- Links a steering crank to the lever of a wheel arm in a small delivery robot.
- The two pins are 199 mm apart, and that distance must be adjustable when the wheels are aligned.
- At each pin sits a bought rod end with a male M8 shank, which reaches 42 mm from the pin's centre. A locknut, 4 mm thick, secures it.
- From the line between the pins it is 10 mm down to crank and lever, and 11 mm up to a floor.
- Level with that line, the crank carries the eye of another rod, 24 mm across. Its centre comes within 20.5 mm of the line at the outer steering limit, and within 15.2 mm at the crank's stop, 3° further on.
- Load: 2,300 N, push or pull, with the steering motor jammed at its peak.
- Inside the body, dry but for condensation.
- 2,000 a year.

Push and pull along a straight line need only a round bar. I take 14 mm drawn 6061, which leaves 3 mm to the crank below and 4 mm to the floor above.

Sideways a plain bar would not clear. At the steering limit 20.5 − 7 − 12 = 1.5 mm would be left to the other rod's eye, but at the stop the two would overlap by 7 + 12 − 15.2 = 3.8 mm, so they would strike about 0.8° past the limit, before the stop could act. No plain rod thick enough for M8 cures that, so one side has a flat, 1.5 mm from the axis. It leaves 15.2 − 12 − 1.5 = 1.7 mm at the stop. The eye comes within 1 mm of the rod's middle, so the flat lies there; its 36 mm also allow for the alignment.

The flat must face that eye. Before the locknuts are tightened, the rod is turned until the flat stands upright on that side. Both threads are right-handed, so this doesn't alter the distance between the pins.

It is 139 mm long, so each face lies 30 mm from its pin and the shank enters by 12 mm. The M8 threads are 18 mm deep, which leaves 6 mm at each end for alignment. The ends are faced square for the locknuts, and chamfered by 0.5 mm.

The ring round the thread has 154 − 50 = 104 mm², so 2,300 N gives 22 MPa. The weakest section is at the flat: 98 mm² are left, and their centre lies 2.2 mm off the line between the pins. With the bending that makes 2,300/98 + 2,300 × 2.2 × 3.7/494, or about 61 MPa. Buckling is far off: were the whole rod as thin as at the flat, π² × 69,000 × 494/199² would still be about 8.5 kN. Even then a pushed rod's bow would raise the bending by less than half, to under 80 MPa in all, and 6061-T6 yields at 240. The thread, not the load, sets the diameter; 14 mm leaves a 3 mm wall round M8.

Both ends are alike, so one lathe set-up serves twice. The flat is then milled with a 10 mm cutter lying across the bar, which rounds the flat's ends by 5 mm. Aluminium needs no coating in here.

CAD program (CadQuery, mm):

```python
"""Short rod. Its axis, the line between the pins, lies along z, with the origin halfway; y points to the other rod's eye."""

import math
import cadquery as cq

SIDES = (-1, 1)
PIVOT_X, PIVOT_Y = 185, 330          # kingpins
STEER = 61
CRANK_AT, LEVER = (-60, 175), 55     # left steering crank; the right side is the left one turned half round
NEAR_LEVER, FAR_LEVER, CRANK_SPREAD = 48, -12, 135   # lever directions with straight wheels
ROD_FROM = 30
ROD_D = 14
FLAT_Y, FLAT_L, FLAT_R = 1.5, 36, 5  # the flat that clears the other rod's eye: from the axis, length, radius at its ends


def sin(degrees):
    return math.sin(math.radians(degrees))


def cos(degrees):
    return math.cos(math.radians(degrees))


def polar(r, angle, about=(0, 0)):
    return about[0] + r * cos(angle), about[1] + r * sin(angle)


def blind(d, mouth, floor):
    """Tapped blind holes, which end in the tap drill's point."""
    way, core = math.copysign(1, floor - mouth), {3: 2.5, 4: 3.3, 5: 4.2, 6: 5, 8: 6.8}[d]
    start = cq.Workplane("XY", origin=(0, 0, mouth))
    thread = start.circle(d / 2).extrude(floor - mouth)
    drill = start.circle(core / 2).extrude(floor - mouth + way * d / 2)
    return thread.union(drill)


def rod_pins():
    """The pins of the left side's short and long rods as parked: on the crank, then on the lever."""
    return [(polar(LEVER, NEAR_LEVER - STEER, CRANK_AT), polar(LEVER, NEAR_LEVER - STEER, (-PIVOT_X, PIVOT_Y))),
            (polar(LEVER, NEAR_LEVER + CRANK_SPREAD - STEER, CRANK_AT), polar(LEVER, FAR_LEVER + STEER, (-PIVOT_X, -PIVOT_Y)))]


def rod_length(k):
    """The rod ends' threads take up what is left of the distance between the pins."""
    return round(math.dist(*rod_pins()[k])) - 2 * ROD_FROM


k = 0

half = rod_length(k) / 2
rod = cq.Workplane("XY").circle(ROD_D / 2).extrude(half, both=True).faces("|Z").edges().chamfer(0.5)

flat = (
    cq.Workplane("XY")
    .box(2 * ROD_D, 2 * ROD_D, FLAT_L)
    .edges("|X")
    .fillet(FLAT_R)
    .translate((0, FLAT_Y + ROD_D, 0))
)
rod = rod.cut(flat)

for s in SIDES:
    rod = rod.cut(blind(8, s * half, s * (half - 18)))

result = rod
```
